Design the frame that joins everything in a benchtop robot's base; 500 a year. Measure x from the middle, y rearward from the columns' front edge, z from the frame's underside.

- Table axis, on top at z 81.5: M6 at x ±61, y -235, 5, 100; 4 mm dowels at x 61, y -223 and 88. Its motor, 57 mm square, hangs at y 64 down to z 25.
- Columns, at x ±218.5: M6 at y 15 and 97, z 14 and 75; dowels at z 44.5. Cables enter the left one at y 64, z 44.5 (20 x 32 mm).
- Feet: M6 at x ±198, y -306 and 61.
- Front plate, y -345: M5 at x ±180, z 25 and 65.
- Rear panel, y 113.5: M4 at x -110, 0, 130, z 70.
- Bottom panel: M4 at x ±180, y -336, -235, 5.
- Earth wires, screwed on from below at z 70: M4 at x -100, y -250 for the mains earth, and at x ±125, y -220 for the two halves of the base's steel shell.

Electrical units 76 mm tall fill x ±170, y -210 to -50. Cables cross below z 28. The bridge pushes sideways with 110 N at z 388.

Six faces carry seats that must stay true to each other, and the middle must stay open for the electrics. A sand casting in A356 puts metal only where it is needed, and milling then sets every seat from about 2.5 mm of stock, or more where the draft adds to it.

Two side walls at x ±180 run from the front plate to the columns. They are 10 mm thick at the parting and thin to 6 mm at the bottom, with 1.5° draft. Ribs at the front and middle bed screws tie them together and end at z 30, so the cables pass below. A 6 mm deck lies at the rear, between the columns, with an 84 mm wide opening for the motor.

The side push of 110 N acts 343 mm above the columns' dowels: 38 N m. If one column took it all, its bolt rows, 61 mm apart, would see 620 N, or 310 N a bolt. That is light for M6, even at the lower rear bolts, where the pad leaves about 13 mm of thread.

Four 6.6 mm holes in the decks hold the casting in its milling fixture.

The model, in FreeCAD:

```python
"""Base frame."""

import FreeCAD as App
import Part
from FreeCAD import Vector
import math

WIDTH = 485
BASE_FRONT, BASE_REAR = -345, 115
SHEET = 1.5
FOOT_X = 198
FOOT_YS = (-306, 61)
FRAME_H, PARTING, DRAFT, STOCK, CAST_R = 81.5, 76, 1.5, 2.5, 3.5
SIDE_X, RIB_T, RIB_BOTTOM, DECK_T = 180, 10, 30, 6
RIB_YS, PAD_YS, PAD_IN = (-235, 5), (-235, 5, 100), 204
FRONT_SCREW_ZS, REAR_SCREW_Z = (25, 65), 70
BED_DOWEL_YS = (-223, 88)
DUCT, DUCT_Y, DUCT_IN = (20, 32), 64, 185  # the cables' way into the left column, wide enough for their plug
COLUMN_T = 24
COLUMN_D = 112
FOOT_BOLT_SPAN, FOOT_BOLT_ZS = 82, (14, 75)
SPAN = WIDTH - 2 * COLUMN_T
BED_SCREW_SPAN = 122
FRAME_EARTH = (-100, -250)
SHELL_BOND = (125, -220)
PITCH = {3: 0.5, 4: 0.7, 5: 0.8, 6: 1}
DOWEL_DEEP = 6
DOWEL_SLOT = 2
DOWEL_FREE, DOWEL_TIGHT = 4.02, 3.98  # the reamers for a sliding and a pressed dowel
UP, DOWN = Vector(0, 0, 1), Vector(0, 0, -1)
RIGHT, LEFT = Vector(1, 0, 0), Vector(-1, 0, 0)
PLUS_Y, MINUS_Y = Vector(0, 1, 0), Vector(0, -1, 0)
BOTH = (-1, 1)


def drilled(at, out, d, depth):
    """Like holes, from their mouths and the way out of them."""
    return [Part.makeCylinder(d / 2, depth, Vector(*p), out * -1) for p in at]


def tapped(at, out, m, depth, blind=False):
    holes = drilled(at, out, m, depth)
    if blind:
        holes += drilled(at, out, m - PITCH[m], depth + 2.5 * PITCH[m])
    return holes


def reamed(at, out, d, depth):
    return drilled(at, out, d, depth) + drilled(at, out, round(d - 0.2, 1), depth + 1)


def pressed(at, out, depth=DOWEL_DEEP):
    return reamed(at, out, DOWEL_TIGHT, depth)


def slotted(at, along, out, span, d, depth):
    """A slot that lies along a way, with its ends' centres a span apart."""
    step, side, end = along * (span / 2), along.cross(out) * (d / 2), along * (d / 2)
    a, b = at - step, at + step
    wire = Part.Wire([
        Part.LineSegment(a + side, b + side).toShape(),
        Part.Arc(b + side, b + end, b - side).toShape(),
        Part.LineSegment(b - side, a - side).toShape(),
        Part.Arc(a - side, a - end, a + side).toShape(),
    ])
    return Part.Face(wire).extrude(out * -depth)


def locating(at, out, depth):
    """For a pair of dowels: a hole for the first, and for the second a slot that takes up the error in their pitch."""
    hole, slot = at
    along = (Vector(*slot) - Vector(*hole)).normalize()
    return [*reamed([hole], out, DOWEL_FREE, depth), slotted(Vector(*slot), along, out, DOWEL_SLOT, DOWEL_FREE, depth)]


def grid(xs, ys, z):
    return [(x, y, z) for x in xs for y in ys]


def pair(span, middle=0):
    return middle - span / 2, middle + span / 2


def outline(corners):
    """A closed wire through corners, each a point and its radius."""
    bends = []
    for i, (p, radius) in enumerate(corners):
        back = (corners[i - 1][0] - p).normalize()
        on = (corners[(i + 1) % len(corners)][0] - p).normalize()
        half = back.getAngle(on) / 2
        reach = radius / math.tan(half)
        middle = p + (back + on).normalize() * (radius / math.sin(half) - radius)
        bends.append((p + back * reach, middle, p + on * reach, radius))
    edges = []
    for i, (first, middle, last, radius) in enumerate(bends):
        edges.append(Part.LineSegment(bends[i - 1][2], first).toShape())
        if radius:
            edges.append(Part.Arc(first, middle, last).toShape())
    return Part.Wire(edges)


def tapered(points, radius, amount, taper):
    """A solid that narrows away from the parting. Its plan has square corners, rounded, and runs anticlockwise."""
    inset = abs(amount) * math.tan(math.radians(taper))
    points = [Vector(x, y, PARTING) for x, y in points]
    near, far = [], []
    for i, p in enumerate(points):
        come = (p - points[i - 1]).normalize()
        go = (points[(i + 1) % len(points)] - p).normalize()
        turn = round(come.cross(go).z)  # 1 at an outer corner, -1 at an inner one
        near.append((p, radius))
        far.append((p + (go - come) * (turn * inset) + Vector(0, 0, amount), radius - turn * inset))
    return Part.makeLoft([outline(near), outline(far)], True, True)


def patch(xs, ys, radius, amount, taper):
    """A tapered pad on a rectangle between two values on each axis."""
    (x0, x1), (y0, y1) = sorted(xs), sorted(ys)
    return tapered([(x0, y0), (x1, y0), (x1, y1), (x0, y1)], radius, amount, taper)


REAR_FACE = BASE_REAR - SHEET
PANEL_BOSSES = [(x, y) for x in pair(2 * SIDE_X) for y in (BASE_FRONT + 9, *RIB_YS)]
FOOT_BOLT_YS = pair(FOOT_BOLT_SPAN, COLUMN_D / 2)
REAR_SCREW_XS = (-110, 0, 130)
DUCT_Z = sum(FOOT_BOLT_ZS) / 2
FOOT_DOWELS = [(y, DUCT_Z) for y in FOOT_BOLT_YS]
BED_DOWELS = [(BED_SCREW_SPAN / 2, y) for y in BED_DOWEL_YS]
FRAME_HOLES = {
    "bed": tapped(grid(pair(BED_SCREW_SPAN), PAD_YS, FRAME_H), UP, 6, 13, blind=True),
    "feet": tapped(grid(pair(2 * FOOT_X), FOOT_YS, 0), DOWN, 6, 20, blind=True),
    "bottom panel": tapped([(x, y, 0) for x, y in PANEL_BOSSES], DOWN, 4, 9, blind=True),
    "front frame": tapped([(x, BASE_FRONT, z) for x in pair(2 * SIDE_X) for z in FRONT_SCREW_ZS], MINUS_Y, 5, 12, blind=True),
    "rear panel": tapped([(x, REAR_FACE, REAR_SCREW_Z) for x in REAR_SCREW_XS], PLUS_Y, 4, 8, blind=True),
    "left column": tapped([(-SPAN / 2, y, z) for y in FOOT_BOLT_YS for z in FOOT_BOLT_ZS], LEFT, 6, 16, blind=True),
    "right column": tapped([(SPAN / 2, y, z) for y in FOOT_BOLT_YS for z in FOOT_BOLT_ZS], RIGHT, 6, 16, blind=True),
    "fixture": drilled(grid(pair(300), (RIB_YS[0] + 15, FOOT_YS[1]), PARTING), UP, 6.6, DECK_T),
    "earth": tapped([(*FRAME_EARTH, PARTING - DECK_T), *grid(pair(2 * SHELL_BOND[0]), [SHELL_BOND[1]], PARTING - DECK_T)], DOWN, 4, DECK_T),
    "bed's dowels": locating([(x, y, FRAME_H) for x, y in BED_DOWELS], UP, DOWEL_DEEP),
    "left dowels": pressed([(-SPAN / 2, y, z) for y, z in FOOT_DOWELS], LEFT),
    "right dowels": pressed([(SPAN / 2, y, z) for y, z in FOOT_DOWELS], RIGHT),
}


def frame_wall():
    """The right side wall of the casting from the parting down, with its bosses and the column's pad."""
    boss, pad_out = 21, SPAN / 2 + STOCK + 2
    rib_in, rib_out = pair(RIB_T, SIDE_X)
    boss_in, boss_out = pair(boss, SIDE_X)
    front = (BASE_FRONT - STOCK - 2, BASE_FRONT + 17)
    front_foot, rear_foot = pair(boss, FOOT_YS[0]), pair(boss, FOOT_YS[1])
    middle = pair(boss, RIB_YS[0])
    rear = (RIB_YS[1] - 11, RIB_YS[1] + 19)
    plan = [
        (boss_in, front[0]), (boss_out, front[0]), (boss_out, front[1]), (rib_out, front[1]),
        (rib_out, front_foot[0]), (FOOT_X + 10, front_foot[0]), (FOOT_X + 10, front_foot[1]), (rib_out, front_foot[1]),
        (rib_out, middle[0]), (boss_out, middle[0]), (boss_out, middle[1]), (rib_out, middle[1]),
        (rib_out, rear[0]), (boss_out, rear[0]), (boss_out, 0), (pad_out, 0),
        (pad_out, COLUMN_D), (PAD_IN, COLUMN_D), (PAD_IN, rear_foot[1]), (FOOT_X - 11, rear_foot[1]),
        (FOOT_X - 11, rear_foot[0]), (PAD_IN, rear_foot[0]), (PAD_IN, rear[1]), (boss_in, rear[1]),
        (boss_in, rear[0]), (rib_in, rear[0]), (rib_in, middle[1]), (boss_in, middle[1]),
        (boss_in, middle[0]), (rib_in, middle[0]), (rib_in, front[1]), (boss_in, front[1]),
    ]
    return tapered(plan, 2.6, -(PARTING + STOCK), DRAFT)


def slope(z):
    """How far a drafted face has drawn in at a height below the parting."""
    return (PARTING - z) * math.tan(math.radians(DRAFT))


def crossbar(section, half):
    """A bar along x, to both sides of the middle, from the corners (y, z, radius) of its section."""
    wire = outline([(Vector(-half, y, z), radius) for y, z, radius in section])
    return Part.Face(wire).extrude(Vector(2 * half, 0, 0))


def frame_casting():
    """The base frame as cast, with stock on the faces that are milled."""
    deck, rear_beam = PARTING - DECK_T, (PAD_YS[2] - 6, REAR_FACE + STOCK)
    beam_bottom = deck - DECK_T

    rib, flange = pair(RIB_T, RIB_YS[0]), pair(44, RIB_YS[0])
    front = crossbar([
        (flange[0], PARTING, 0),
        (flange[0] + slope(deck), deck, 0),
        (rib[0] + slope(deck), deck, CAST_R),
        (rib[0] + slope(RIB_BOTTOM), RIB_BOTTOM, 0),
        (rib[1] - slope(RIB_BOTTOM), RIB_BOTTOM, 0),
        (rib[1] - slope(deck), deck, CAST_R),
        (flange[1] - slope(deck), deck, 0),
        (flange[1], PARTING, 0),
    ], SIDE_X)

    rib = pair(RIB_T - 1, RIB_YS[1] + 0.5)
    rear = crossbar([
        (rib[0], PARTING, 0),
        (rib[0] + slope(RIB_BOTTOM), RIB_BOTTOM, 0),
        (rib[1] - slope(RIB_BOTTOM), RIB_BOTTOM, 0),
        (rib[1] - slope(deck), deck, CAST_R),
        (rear_beam[0] + slope(deck), deck, CAST_R),
        (rear_beam[0] + slope(beam_bottom), beam_bottom, 0),
        (rear_beam[1] - slope(beam_bottom), beam_bottom, 0),
        (rear_beam[1], PARTING, 0),
    ], PAD_IN + 4)

    # the X motor hangs through here
    window = patch(pair(84), (RIB_YS[1] + 9, rear_beam[0] + 0.5), 8, -2 * DECK_T - 1, -DRAFT)
    rear = rear.cut(window)

    pads = [patch(pair(20, x), pair(18, y), 5, -2 * DECK_T, DRAFT) for x in pair(BED_SCREW_SPAN) for y in PAD_YS[:2]]
    rise = FRAME_H + STOCK - PARTING
    for side in BOTH:
        pads.append(patch((side * (PAD_IN - 1), side * (SPAN / 2 + STOCK + 1)), (3, COLUMN_D - 3), 3, rise, 2 * DRAFT))
        for first, last in ((PAD_YS[0], BED_DOWEL_YS[0]), (PAD_YS[1], PAD_YS[1]), (BED_DOWEL_YS[1], PAD_YS[2])):
            pads.append(patch(pair(20, side * (BED_SCREW_SPAN / 2 - 2)), (first - 8, last + 8), 4, rise, 2 * DRAFT))
    bars = front.multiFuse([rear, *pads]).removeSplitter()

    wall = frame_wall()
    walls = [wall, wall.mirror(Vector(0, 0, 0), Vector(1, 0, 0))]
    casting = bars.multiFuse(walls).removeSplitter()

    # the corners where the bars run into the walls
    own_edges = Part.makeCompound([e for s in (bars, *walls) for e in s.Edges])
    corners = []
    for e in casting.Edges:
        middle = e.valueAt((e.FirstParameter + e.LastParameter) / 2)
        if 1 < middle.z < PARTING - 0.1 and own_edges.distToShape(Part.Vertex(middle))[0] > 0.01:
            corners.append(e)
    return casting.makeFillet(2.2, corners)


frame = frame_casting()
frame = frame.common(Part.makeBox(SPAN, REAR_FACE - BASE_FRONT, FRAME_H, Vector(-SPAN / 2, BASE_FRONT, 0)))
duct = slotted(Vector(-SPAN / 2, DUCT_Y, DUCT_Z), UP, LEFT, DUCT[1] - DUCT[0], DUCT[0], SPAN / 2 - DUCT_IN)
frame = frame.cut(duct)
for holes in FRAME_HOLES.values():
    frame = frame.cut(holes)

result = frame
Part.show(result)
```
